Gear oil splashes along a motor shaft that turns at 3,000 rpm, and this ring must throw it off before it reaches the lip seal behind. It sits on a 17.04 mm shaft seat, 5 mm long, against a 20 mm shoulder; measured from that shoulder, the pinion (35 mm across) ends 5 mm in front, and the fixed nose, 41 mm across, which holds a seal of 35 mm outside diameter, begins 3 mm behind. We need 3,000 a year.

The job is to cover the seal and let oil leave at a rim. The ring is 36 mm across, just over the seal's 35. At 3,000 rpm its rim sees 0.018 × 314² = 1,770 m/s², about 180 times gravity, so oil doesn't stay on it.

The front face slopes: it widens from 28 to 36 mm over 2 mm, which leads oil outward and forward of the nose. A 1.5 mm cylindrical rim ends it. At 3.5 mm thick it leaves 1.5 mm to the pinion.

It is turned from free-cutting bar, reamed to 17.00 and zinc plated. The 0.04 mm press holds it without a screw or key, since it carries no torque to speak of. The bore's rear edge is chamfered 0.3 mm, because that edge goes onto the shaft first.

The model, in CadQuery:

```python
"""Oil flinger."""

import cadquery as cq

BREAK = 0.3
FLINGER_D = 36
FLINGER_L = 3.5
FLINGER_SEAT = 17
FLINGER_CONE = 4
FLINGER_RIM = 1.5

r, bore = FLINGER_D / 2, FLINGER_SEAT / 2

# Half section (r, z), turned about the Z axis
result = (
    cq.Workplane("XZ")
    .polyline(
        [
            (bore, 0),
            (r - FLINGER_CONE, 0),
            (r, FLINGER_L - FLINGER_RIM),
            (r, FLINGER_L),
            (bore + BREAK, FLINGER_L),
            (bore, FLINGER_L - BREAK),
        ]
    )
    .close()
    .revolve(360, (0, 0, 0), (0, 1, 0))
)
```
